Three 2 mm wires with crimped ends pass through the hollow motor shaft of a robot joint, and this part keeps them off it. The shaft turns at 3,030 rpm; this part must turn with the joint's slow output instead. From the output flange's outer face: the flange has a 19.1 mm bore, 5.6 mm long, with a keyway 3.2 mm wide and 1.9 mm deep at the face. The shaft's 21 mm bore runs from 7 to 96.5 mm. A fixed steel plate, 1 mm thick with a 19.3 mm hole, lies at 120.6 mm, and the wires arch over it into the far end. It is fitted from the flange's outer side by hand, and no screw can be reached. We need 18,000 a year.

It slides in a steel plate's hole and must not wear the wires, so I mould it in acetal, which runs dry and springs enough to snap in.

The tube is 19 mm outside, which leaves 1 mm to the fast shaft. It is 124.3 mm long over all and ends 1.5 mm past the plate, whose hole steadies it. Draft over that whole length from one side would thin one end too much, so two cores meet in the middle: the bore is 15 mm there and widens to 16.2 mm at both mouths, with the wall going from 2 to 1.4 mm. Both mouths are rounded for the wires.

A head 22 mm across and 1.2 mm thick stops it against the flange. Two barbs, each 3 mm wide, spring out behind the flange's bore and overlap it by 0.35 mm. A key beside the head makes it turn with the output, so the barbs only hold it in.

On a closed tube, the barbs wouldn't go in by hand. They measure 19.8 mm across, so the tube would have to give 0.7 mm there; it would then grow by about 0.6 mm the other way, and the 19.1 mm bore leaves it 0.1 mm. So a U-shaped slot 1 mm wide, too narrow for a wire, frees each barb on a tongue 3 mm wide and 8 mm long, with its free end at the barb's catching face and its root toward the plate. Bending 0.35 mm then strains the 1.5 mm wall by 1.5 x 1.5 x 0.35 / 8² = 1.2%, which acetal bears, and takes about 5 N at each barb. The mould opens toward the barbs, so blades on its two halves form the slots.

CAD program (CadQuery, mm):

```python
"""Large cable sleeve. z is the joint's axis: the output flange's outer face lies at z = -77, and the steel plate is above it."""

from math import radians, tan
import cadquery as cq

face = -65  # housing's output end
gap = 0.5  # collar's end to the neighbour
spigot = 11.5
race_h = 7
deck = 7
sleeve_r, sleeve_wall = 9.5, 2
BOARD_POST = 15
GUARD_POST = 20
BOARD_H, GUARD_H = 1.6, 1
PRELOAD_H = 1.4
PILOT_H = 3  # the output flange's pilot
SLEEVE_KEY_W, SLEEVE_KEY_OUT, SLEEVE_KEY_H = 3, 1.2, 1.5
SLEEVE_RIM = 1.5
SLEEVE_HEAD = 1.2
BARB = 0.4
TONGUE_W, TONGUE_L, TONGUE_SLOT = 3, 8, 1  # the tongue that carries a barb, and the slot round it

flange_low, flange_top = face - gap - spigot, face - 1
hub_top = flange_top + PILOT_H
hub_floor = hub_top - race_h - PRELOAD_H
board = deck + BOARD_POST
board_top = board + BOARD_H
guard = board_top + GUARD_POST
sleeve_low, sleeve_top = flange_low - SLEEVE_HEAD, guard + GUARD_H + 1.5


def lean(depth, angle):
    return abs(depth) * tan(radians(angle))


def turned(points):
    return cq.Workplane("XZ").polyline(points).close().revolve(360, (0, 0, 0), (0, 1, 0))


def sleeve_skin():
    """A tube with a head under the output flange, a key in it and two barbs over it, each on a tongue that bends inward."""
    catch = hub_floor + 0.15
    barbs = turned([(0, catch), (sleeve_r + BARB, catch), (sleeve_r - 0.05, catch + 1.2), (0, catch + 1.2)])
    barbs = barbs.intersect(cq.Workplane("XY", origin=(0, 0, catch)).box(TONGUE_W, 4 * sleeve_r, 4 * sleeve_r))
    head = sleeve_r + SLEEVE_RIM
    tube = turned([(0, sleeve_low), (head, sleeve_low), (head, flange_low), (sleeve_r, flange_low), (sleeve_r, sleeve_top), (0, sleeve_top)])
    key = cq.Workplane("XY", origin=(-sleeve_r, 0, flange_low)).box(
        2 * SLEEVE_KEY_OUT, SLEEVE_KEY_W, SLEEVE_KEY_H, centered=(True, True, False)
    )
    half, root = TONGUE_W / 2, catch + TONGUE_L
    side = [(half + TONGUE_SLOT, catch - TONGUE_SLOT), (half + TONGUE_SLOT, root), (half, root), (half, catch)]
    slots = (  # a U round each barb
        cq.Workplane("XZ")
        .polyline(side + [(-x, z) for x, z in side[::-1]])
        .close()
        .extrude(sleeve_r + 1, both=True)
        .edges("|Y and >Z")
        .fillet(0.4)
    )
    return tube.union(barbs).union(key).cut(slots)


def sleeve_core():
    """Its bore widens from the middle to two rounded mouths."""
    middle, waist = (sleeve_low + sleeve_top) / 2, sleeve_r - sleeve_wall
    mouth = waist + lean((sleeve_top - sleeve_low) / 2, 0.55)
    return turned([(0, sleeve_low), (mouth, sleeve_low), (waist, middle), (mouth, sleeve_top), (0, sleeve_top)])


sleeve = (
    sleeve_skin()
    .cut(sleeve_core())
    .faces("<Z or >Z")
    .edges(cq.selectors.RadiusNthSelector(0))
    .fillet(0.6)
)

result = sleeve
```
